Rubber pads cushion the end stops of a robot's two lowest axes, and each needs a hard core that holds the rubber down and limits how far it is crushed. The pad stands 10 mm high on a flat metal seat, which is the datum. Its bore is 15 mm up to a ledge at 5 mm, and 17.5 mm or wider above that. An M5 thread lies on the axis in the seat. The rubber may be squashed by 3 mm before metal takes over. The stronger of the two drives can press with 2,800 N m at 150 mm radius, or 18.7 kN; a rare full-speed run-in is estimated at 62 kN. Each robot has four pads, so 1,200 are used a year, in oily, dusty halls.

Three millimetres of squash on a 10 mm pad set the height at 7 mm. The body fills the 15 mm bore, and a head 17 mm across and 2 mm thick sits on the pad's ledge and traps the rubber.

The screw must not stand proud where the stop lands, so the 5.5 mm hole is countersunk for an M5 flat head.

The smallest section is the top face round the countersink, π/4 × (16.4² − 11.2²) = 113 mm². The drive's push gives 165 MPa there. The estimated run-in gives about 550 MPa, which can upset C45, so the bush is replaced with its pad after such a hit. It is turned from bar and zinc-plated against rust.

The part in FreeCAD (millimetres):

```python
"""Pad bush."""

import FreeCAD as App
import Part
from FreeCAD import Vector

CLEARANCE = {3: 3.4, 4: 4.5, 5: 5.5, 6: 6.6, 8: 9, 10: 11, 12: 13.5, 16: 17.5}
SUNK_HEAD = 2.24  # ISO 10642, in diameters


def turned(profile):
    """A round solid on z from (diameter, z) points."""
    points = [Vector(d / 2, 0, z) for d, z in profile]
    face = Part.Face(Part.makePolygon(points + points[:1]))
    return face.revolve(Vector(0, 0, 0), Vector(0, 0, 1), 360)


BUSH_D, BUSH_H, BUSH_HEAD = 15, 7, (17, 2)  # the steel that a stop pad gives way to
CHAMFER = 0.3
HOLE_D = CLEARANCE[5]
SINK_D = SUNK_HEAD * 5

PAD_BUSH = [
    (HOLE_D, 0),
    (BUSH_D - 2 * CHAMFER, 0),
    (BUSH_D, CHAMFER),
    (BUSH_D, BUSH_H - BUSH_HEAD[1]),
    (BUSH_HEAD[0], BUSH_H - BUSH_HEAD[1]),
    (BUSH_HEAD[0], BUSH_H - CHAMFER),
    (BUSH_HEAD[0] - 2 * CHAMFER, BUSH_H),
    # 90 degree countersink
    (SINK_D, BUSH_H),
    (HOLE_D, BUSH_H - (SINK_D - HOLE_D) / 2),
]

bush = turned(PAD_BUSH)

result = bush
Part.show(result)
```
